- Core of a free-running wheel at the nose of a pool cleaner, which rolls along pool walls.
- Datum: the wheel's axis and its middle plane.
- Pin: stainless steel, 5 across, fixed at both ends. The hub turns on it, under water and without grease.
- Cheeks: two plastic walls, 24.9 apart, one on each side. The tyre must not rub on them.
- Tyre: soft ring with a free bore of 34, 20.5 wide, that must stay on by its own stretch of about 3 %.
- Load: 45 N across the axis, half the robot's weight when it is stood on its nose.
- Two per robot, so 40,000 a year.

A bearing that runs wet on stainless steel without grease suggests acetal: it is slippery and hardly swells. Injection moulding forms bore and rim together, so no bush is needed.

The rim is 35 mm across, which stretches the 34 mm tyre by 3 %. It is 19.5 mm wide, half a millimetre inside the tyre at each side, so no hard edge meets the pool wall.

The boss is 23.1 mm long between cheeks 24.9 mm apart. It stands out past the tyre by 1.3 mm on each side, so the boss touches a cheek first and the tyre stays clear.

A web 2.4 mm thick in the middle joins boss and rim. Everything tapers away from it in both directions, so the mould parts there and needs no slides. The bore is 5.24 mm at the middle and opens slightly toward its ends, which leaves grit a way out.

The part in CadQuery (millimetres):

```python
"""Guide hub."""

import cadquery as cq

GUIDE_W = 20.5
GUIDE_HUB_R = 17.5
GUIDE_PIN = 5

w, bore = GUIDE_W / 2, GUIDE_PIN / 2 + 0.12
half = [
    (bore, 0),
    (GUIDE_HUB_R + 0.05, 0),
    (GUIDE_HUB_R - 0.06, w - 0.5),
    (GUIDE_HUB_R - 2.1, w - 0.5),
    (GUIDE_HUB_R - 2.3, 1.2),
    (5.2, 1.2),
    (5, w + 1.3),
    (bore + 0.5, w + 1.3),
    (bore + 0.12, w + 0.9),
]

result = (
    cq.Workplane("XZ")
    .polyline(half[1:] + half[:1] + [(r, -z) for r, z in half[:1:-1]])
    .close()
    .revolve(360, (0, 0, 0), (0, 1, 0))
)
```
